In a walking toy, each end of a cross shaft must carry a front leg round a small circle. Distances are along the shaft from the toy's middle plane.

- Shaft: steel hexagon, 4 mm across flats and 4.6 over corners, ending at 23.5 mm. Near the end two 1 mm grooves leave the corners as barbs. This part is pressed on and never removed.
- Leg carrier: nylon, with a round cup of 12.2 mm bore at 15.95 mm, narrowing to 12.0 at its floor at 25 mm. It turns on this part, greased.
- The cup's centre must circle the shaft at 2.5 mm. A flat of the hexagon faces that way, so one design serves both ends, half a turn apart.
- At 15.8 mm a neighbouring eccentric ends; this part holds it in place.
- Loads: 55 N across the shaft, acting at the paw 44 mm out, and 0.13 N m of torque.
- 400,000 a year.

Acetal runs well against nylon with a little grease, and moulding forms bearing and socket in one piece. The part is a round plug, 12 mm across and 2.5 mm off the shaft's axis. It is 9.1 mm long, from the neighbour's face to 0.1 mm short of the cup's floor. It narrows to 11.8 mm outward, matching the cup's taper, so the play stays 0.2 mm along its length.

The hexagon socket is 3.94 mm across flats, a light press. Its corners are cut off at 4.4 mm, so the shaft's barbs at 4.6 mm bite into the plastic and resist pulling off. The socket is 7.7 mm deep and closed by a 1.4 mm end. A chamfer leads the shaft in.

The heavy side of the eccentric would be a thick lump that shrinks out of round. Three blind holes, one of 3.4 mm and two of 2.6 mm, core it from the inner face.

The part in build123d (millimetres):

```python
"""Crank. The eccentric that a front leg rides on."""

import math
from build123d import *

THROW = 2.5
DRAFT = 0.6
LEAD_IN = 0.4
HEXAGON = 4
SHAFT_END = 23.5
SOCKET_CORNERS = 4.4  # of the crank's hexagon, which the barbs bite
ECCENTRIC, CRANK_X = 12, (15.8, 24.9)  # the steel shaft runs on inside the crank
ECCENTRIC_CORES = [(5.2, 0, 3.4), (3, 3.3, 2.6), (3, -3.3, 2.6)]  # x, y, diameter


def tan(degrees):
    return math.tan(math.radians(degrees))


def cone(plane, d, length, draft=DRAFT, corner=0):
    """d across on the plane, where its edge may be rounded, and wider by the draft along its normal."""
    solid = Solid.make_cone(d / 2, d / 2 + length * tan(draft), length, plane) if draft else Solid.make_cylinder(d / 2, length, plane)
    return solid.fillet(corner, solid.faces().sort_by(Axis(plane.origin, plane.z_dir))[0].edges()) if corner else solid


def lead_in(plane, d):
    """The chamfer at the mouth of a hole that runs along the plane's normal."""
    return Solid.make_cone(d / 2 + 2 * LEAD_IN, d / 2 - LEAD_IN, 3 * LEAD_IN, plane.offset(-LEAD_IN))


def peg(plane, d, length):
    """d across on the plane, narrower by the draft along its normal, and chamfered at the tip."""
    tip = d / 2 - length * tan(DRAFT)
    return plane.location * turned((0, 0), (d / 2, 0), (tip, length - LEAD_IN), (tip - LEAD_IN, length), (0, length))


def turned(*profile):
    """A polygon of (radius, z), revolved about z; a corner's third number is its radius."""
    with BuildPart() as piece:
        with BuildSketch(Plane.XZ) as section:
            Polygon(*[corner[:2] for corner in profile], align=None)
            for r, z, radius in [corner for corner in profile if len(corner) > 2]:
                fillet(section.vertices().sort_by_distance((r, z, 0))[0], radius)
        revolve(axis=Axis.Z)
    return piece.part


def hexagon(plane, flats, length, draft=0):
    """A hexagon bar with its flats toward the plane's x, larger by the draft along its normal."""
    with BuildPart() as bar:
        with BuildSketch(plane):
            RegularPolygon(flats / 2, 6, major_radius=False, rotation=30)
        extrude(amount=length, taper=-draft)
    return bar.part


def eccentric_cores(mouth, floor):
    return [cone(Plane((x, y, mouth), z_dir=(0, 0, floor - mouth)), d, abs(floor - mouth), -DRAFT) for x, y, d in ECCENTRIC_CORES]


inner, outer = CRANK_X
with BuildPart() as crank:
    add(peg(Plane((THROW, 0, inner)), ECCENTRIC, outer - inner))
    socket = hexagon(Plane.XY, HEXAGON - 0.06, SHAFT_END) & cone(Plane.XY, SOCKET_CORNERS, SHAFT_END, 0)
    add([socket, lead_in(Plane.XY.offset(inner), HEXAGON), *eccentric_cores(inner, SHAFT_END)], mode=Mode.SUBTRACT)

result = crank.part
```
